Cover the motor at the right end of a roll-up door. Heights and depths are from the roll's axis, which lies 168 in front of the door post; widths run outward from the outer face of the door's bracket plate, which is 6 thick.

- The motor hangs down to 395 below the axis, is 130 deep and reaches 164 out. The post ends at 274.
- The long hood next to it is 2 mm steel. Its top is 153 above the axis and 230 deep from the post, then slopes to a front face 330 from the post, starting 63 above the axis. Ours should line up.
- The post has M6 threads 172 above the axis, at 50 and 188.
- A 10 mm cable comes up from below, 124 out and 30 from the post.

People pass underneath, and a separate plate closes the outer end. 20 a year.

The cover is one profile over its whole width, so I fold it from a single laser-cut sheet. It is 2 mm S235 like its neighbour, which lets the two line up and take the same paint.

The sheet has five bends with an inside radius of 3. A lip lies on the post and takes the two M6 screws. The top, slope and front follow the long hood. The front then runs down past the motor, and the floor lies 440 below the axis, which leaves 44 mm under the motor.

The hood is 240 wide. It overlaps the 6 mm bracket plate at its inner end and stops 234 out, 70 mm beyond the motor. A 14 mm hole in the floor takes the cable in a rubber bush. I break the outer cut edges by 0.4, because hands reach them. The end plate is welded in before painting.

The part in build123d (millimetres):

```python
"""Drive hood. x counts to the right from the door's middle, y from the post's front face (minus is forward), z up from the ground.
The roll's axis lies at y = -168 and z = 2852, the outer face of the bracket plate at x = 2026."""

import math
from typing import NamedTuple
from build123d import *

CUT = Mode.SUBTRACT
FOOT = (Align.CENTER, Align.CENTER, Align.MIN)
CENTRE = [(0, 0)]
RIGHT = Plane.XZ
AHEAD = Plane.YZ  # sketches in y and z; its offsets count along x
CLEARANCE = {3: 3.4, 4: 4.5, 5: 5.5, 6: 6.6, 8: 9, 10: 11, 12: 13.5, 16: 17.5}  # ISO 273
HEAD = {3: (5.5, 2.5), 4: (7, 3), 5: (8.5, 4), 6: (10, 5), 8: (13, 6), 10: (16, 8), 12: (18, 10), 16: (24, 14)}  # ISO 4762: head and key
EDGE_BREAK = 0.4  # on the cut edges of sheets that a hand meets


class Screws(NamedTuple):
    """A pattern of cap screws: where their heads bear (z points out), and how much they clamp before the thread begins."""
    d: int
    length: int
    under: Location
    points: list
    grip: float

    def on(self, place):
        return self._replace(under=place * self.under)


HOOD_X = 2026
HOOD_T = 2
BRACKET_PLATE_T = 6
DRIVE_BOX_W = 234
HOOD = [(-1, 3040), (-1, 3004), (-230, 3004), (-329, 2915), (-329, 2785), (-240, 2701), (-84, 2701)]  # middle of the sheet, y and z
DRIVE_HOOD = HOOD[:4] + [(-329, 2450), (-290, 2412), (-4, 2412)]
HOOD_BEND = 3
HOOD_L = HOOD_X - BRACKET_PLATE_T / 2 - 1  # of each half of the long hood next to this one
HOOD_SCREWS = Screws(6, 12, Location(RIGHT.offset(HOOD_T)), [(HOOD_L / 2 + 880 * k, 3024) for k in (-1, 0, 1)], HOOD_T)
DRIVE_HOOD_SCREWS = HOOD_SCREWS._replace(points=[(HOOD_X + 50, 3024), (HOOD_X + DRIVE_BOX_W - 46, 3024)])
HOOD_WAY = (2150, -30)
SMALL_WAY_D = 14


def disc(d, z0, z1, on=Plane.XY, at=CENTRE, mode=Mode.ADD):
    with Locations(on), Locations(*[(x, y, min(z0, z1)) for x, y in at]):
        Cylinder(d / 2, abs(z1 - z0), align=FOOT, mode=mode)


def hole(d, z0, z1, on=Plane.XY, at=CENTRE):
    disc(d, z0, z1, on, at, CUT)


def block(x0, x1, y0, y1, z0, z1, on=Plane.XY, mode=Mode.ADD):
    with Locations(on), Locations((min(x0, x1), min(y0, y1), min(z0, z1))):
        Box(abs(x1 - x0), abs(y1 - y0), abs(z1 - z0), align=Align.MIN, mode=mode)


def polygon(points):
    return Face(Wire.make_polygon(points))


def clear(screws, sunk=0):
    hole(CLEARANCE[screws.d], 0, -screws.grip, screws.under, screws.points)
    if sunk:
        hole(counterbore(screws.d), 0, sunk, screws.under, screws.points)


def counterbore(d):
    return math.ceil(HEAD[d][0] + (1 if d < 8 else 2))


def folded(middle, length):
    """A sheet bent along x; middle is its middle line in y and z. The cut edges of its outer face are broken."""
    covered, across = polygon([*middle, (10, middle[-1][1]), (10, middle[0][1])]), lambda edge: tuple(edge @ 0.5)[1:]
    with BuildPart() as sheet:
        with BuildSketch(AHEAD):
            with BuildLine():
                FilletPolyline(*middle, radius=HOOD_BEND + HOOD_T / 2)
                offset(amount=HOOD_T / 2, side=Side.BOTH, kind=Kind.INTERSECTION)
            make_face()
        extrude(amount=length)
        block(0, length, -10, 10, middle[0][1], middle[0][1] + 10, mode=CUT)
        block(0, length, middle[-1][0], middle[-1][0] + 3, middle[-1][1] - 5, middle[-1][1] + 5, mode=CUT)
        lips = [edge for edge in sheet.edges().filter_by(Axis.X) if min(math.dist(across(edge), middle[k]) for k in (0, -1)) < HOOD_T]
        chamfer([edge for edge in [*sheet.edges().filter_by(AHEAD), *lips] if not covered.is_inside(across(edge), 0.1)], EDGE_BREAK)
    return sheet.part


with BuildPart() as hood:
    add(Pos(HOOD_X - BRACKET_PLATE_T, 0) * folded(DRIVE_HOOD, DRIVE_BOX_W + BRACKET_PLATE_T))
    clear(DRIVE_HOOD_SCREWS)
    hole(SMALL_WAY_D, DRIVE_HOOD[-1][1] - HOOD_T, DRIVE_HOOD[-1][1] + HOOD_T, at=[HOOD_WAY])

result = hood.part
```
